A robot's steel pedestal houses a vacuum blower. Design the removable wall that closes its rear and lets the warm air out.

Heights are from the floor, and sideways sizes from the pedestal's middle, seen from outside. The wall lies on two 80 mm square legs centred 270 mm left and right, each with M6 threads at 130 and 640 mm. The top plate's underside is at 691.5 mm. Cooling air enters under the wall, so keep at least 70 mm free above the base plate, whose top is at 12 mm.

The wall carries three 120 mm fans of 240 g each, with screws on a 105 mm square, centred at 590 mm height, at 0 and 130 mm to each side. Together they blow out 360 m³/h. Fingers must not reach them. The blower's exhaust flange, with a 42 mm bore and M4 screws on a 62 mm square, sits 160 mm to the left at 450 mm. We need 150 a year.

This wall only carries fans and keeps hands off them from outside, so 1.5 mm DC01 sheet is enough, laser-cut flat and powder coated. It needs no bends, because four M6 screws hold it against the legs.

It is 604 mm wide, 8 mm short of the legs' outer faces on each side. It runs from 90 to 679.5 mm, which leaves 78 mm for air above the base and 12 mm under the top plate.

I cut the outer fan guards into the sheet itself, which saves three bought grilles. Each is 17 rows of slots 4 mm wide at 6 mm pitch, with a 4 mm upright left down the middle to stiffen the thin bars. Wider slots wouldn't keep fingertips off the fans: the rotors start about 2 mm behind the sheet, 3.5 mm from its outer face, and ISO 13857 asks for at least 20 mm behind an 8 mm slot. Behind a 4 mm slot, 2 mm is enough. The guard is still to be tested. One guard opens about 5,630 mm², so 0.1 m³/s through three of them leaves at 5.9 m/s. Nine 8 mm slots at 12 mm pitch would open 6,020 mm² and slow the air only to 5.5 m/s. The top and bottom slots are shorter, which leaves metal round the fan screws. Those holes and the flange's are 4.5 mm, and the exhaust opening matches the 42 mm bore.

The fans' inner sides need guards too. An arm fits through the 78 mm gap under the wall, and the fans are only about 440 mm above it, where ISO 13857 asks for 850 mm. So clamp a steel mesh with openings of at most 4 mm over each fan's inner face, with the fan's own screws, and measure the air flow with it in place.

The model, in CadQuery:

```python
"""Pedestal back, drawn lying flat: x runs from the pedestal's middle, y is the height from the floor, and z = 0 lies on the legs, with the outside up."""

import cadquery as cq

CLEAR = {3: 3.4, 4: 4.5, 5: 5.5, 6: 6.6, 8: 9, 10: 11, 12: 13.5, 16: 17.5}  # ISO 273 medium
ARM_Z = 730
PLATE_T, FACE_STOCK = 20, 0.5  # thickness of the plates as bought, and what is ground off a face: one face of the pedestal's top, and both of the adapter, the plate on it that carries the robot
PEDESTAL = (640, 620)
TOP_T = PLATE_T - FACE_STOCK
ADAPTER_T = PLATE_T - 2 * FACE_STOCK
PEDESTAL_H = ARM_Z - ADAPTER_T
LEG = 80
LEG_INSET = 10
SKIN_T = 1.5
SKIN_Z = 90
LEG_X = (PEDESTAL[0] - LEG) / 2 - LEG_INSET
SKIN_SCREWS = (130, 640)


def grid(w, h, x=0, y=0):
    return [(x + i * w / 2, y + j * h / 2) for i, j in ((-1, -1), (1, -1), (1, 1), (-1, 1))]


CASE_FAN = (120, 38, 105)  # side, depth, pitch of its screws
PEDESTAL_FANS, EXHAUST_AT, EXHAUST_BORE, OUTLET_FLANGE = [(x, 590) for x in (-130, 0, 130)], (-160, 450), 42, (76, 3, 62)


def fan_bolts(fans):
    return [spot for at in fans for spot in grid(CASE_FAN[2], CASE_FAN[2], *at)]


def fan_guards(body, fans):
    """Rows of slots 4 wide, which keep fingertips out, on both sides of an upright 4 wide."""
    for length, rows in ((40, range(-7, 8)), (25, (-8, 8))):
        spots = [(x + side * (length / 2 + 4), y + 6 * k) for x, y in fans for k in rows for side in (-1, 1)]
        body = body.pushPoints(spots).slot2D(length + 4, 4).cutThruAll()
    return body.pushPoints(fan_bolts(fans)).hole(CLEAR[4])


def outlet_bolts(x=0, y=0):
    return grid(OUTLET_FLANGE[2], OUTLET_FLANGE[2], x, y)


def skin(between):
    top = PEDESTAL_H - TOP_T - 12
    return (
        cq.Workplane("XY")
        .box(2 * between + LEG - 16, top - SKIN_Z, SKIN_T, centered=(True, False, False))
        .translate((0, SKIN_Z, 0))
        .edges("|Z")
        .fillet(4)
        .faces(">Z")
        .workplane(origin=(0, 0, 0))
        .pushPoints([(x, z) for x in (-between, between) for z in SKIN_SCREWS])
        .hole(CLEAR[6])
    )


def make_pedestal_back():
    return (
        fan_guards(skin(LEG_X), PEDESTAL_FANS)
        .pushPoints([EXHAUST_AT])
        .hole(EXHAUST_BORE)
        .pushPoints(outlet_bolts(*EXHAUST_AT))
        .hole(CLEAR[4])
    )


result = make_pedestal_back()
```
